Four posts hang a fan and its tray, 6 kg together, below the lid of a ceiling unit. Measured down from the post's upper seat, the tray's floor lies at 126.5 mm, and both seats are flat sheet. An M6 screw comes in on the axis at each end, reaching 10 mm into the post at the top and 13 mm at the bottom. The wheel turns at up to 1,800 rpm, or 30 Hz. With their ends held square, the four posts together should sway well above 100 Hz, so that they add little to the softness of the sheet they stand on. Dry room air surrounds them. At 12,000 a year, they should need little handling.

Strength is no issue at 15 N a post; sideways stiffness is. In 6061-T6 bar of 20 mm, four posts clamped at both ends give 4 x 12EI/L³ = 12,900 N/mm, and 6 kg on that sways at about 230 Hz. Posts of 10 mm would come down to 58 Hz.

The wide end also spreads the screw's clamping over the thin sheet and keeps the post square to it. So the ends are faced in the lathe to a length of 126.5 mm, with a 0.5 mm chamfer against burrs.

Each end is drilled 24 mm deep and tapped M6 for 19 mm. That is deeper than either screw reaches, so no screw bottoms, and the post can go in either way up. Bar stock of the finished diameter leaves only the ends to be worked.

CAD program (FreeCAD, mm):

```python
"""Post, upright and centred on the origin, so its upper seat is at z = POST_L / 2.

TOP, UNDER, BAFFLE_Z and DECK are heights in the ceiling unit.
"""

import FreeCAD as App
import Part
from FreeCAD import Vector

SHEET, THICK = 1.5, 3  # the tray's sheet; that of the lid, and of the stiffener under it on which the post seats
TOP = 238
UNDER = TOP - THICK
BAFFLE_Z = 104
POST_D = 20
POST_THREAD = 19
POST_DRILLED = 24
DECK = BAFFLE_Z + SHEET
POST_L = UNDER - THICK - DECK

post = Part.makeCylinder(POST_D / 2, POST_L, Vector(0, 0, -POST_L / 2))
post = post.makeChamfer(0.5, [e for e in post.Edges if isinstance(e.Curve, Part.Circle)])
for side in (1, -1):
    end = Vector(0, 0, side * POST_L / 2)
    inward = Vector(0, 0, -side)
    drilled = Part.makeCylinder(2.5, POST_DRILLED, end, inward)  # M6
    thread = Part.makeCylinder(3, POST_THREAD, end, inward)
    post = post.cut(drilled.fuse(thread).removeSplitter())

result = post
Part.show(result)
```
